- The site's earth conductor needs a bolted contact on each of a transformer's two steel base runners. This part provides it.
- Datum: the runner's outer side face, 24 mm above the floor. The flange there is 48 high and about 8.8 thick, and may be drilled through.
- The conductor's lug is held by an M12 x 25 bolt, with 5 mm of washers under its head.
- An earth fault is 7.6 kA for 2 s. Steel needs a section of I x √t / 78, in mm².
- The runner is painted, but the contact must stay conductive. The room is dry and reaches 40 °C.
- Two per transformer, 1,200 a year.

The flange alone would give an M12 bolt only 8.8 mm of thread. A ring 12 long, welded on, brings that to about 21. The bolt enters at most 25 - 5 = 20, so it does not stand out inside the runner.

The fault needs 7,600 x √2 / 78 = 138 mm². An outside diameter of 22 round the 12 mm thread leaves π/4 x (22² - 12²) = 267.

It is turned from S235 bar, which welds readily to the runner, with a core hole only. The thread is cut after welding, in one pass through boss and flange, so that it runs on without a step. Both ends have the same 0.5 chamfer, so either may face the flange. The thread and the contact face are masked when the frame is painted.

The model, in OpenSCAD:

```openscad
// Earth boss.

$fn = 96;

EARTH_THREAD = 12;
EARTH_BOSS_D = 22;
EARTH_BOSS_L = 12;
CHAMFER = 0.5;

module ring(bore, outside, height, mouth, rim) {
    rotate_extrude()
        polygon([
            [bore / 2 + mouth, 0],
            [outside / 2 - rim, 0],
            [outside / 2, rim],
            [outside / 2, height - rim],
            [outside / 2 - rim, height],
            [bore / 2 + mouth, height],
            [bore / 2, height - mouth],
            [bore / 2, mouth]
        ]);
}

ring(EARTH_THREAD, EARTH_BOSS_D, EARTH_BOSS_L, mouth = CHAMFER / 2, rim = CHAMFER);
```
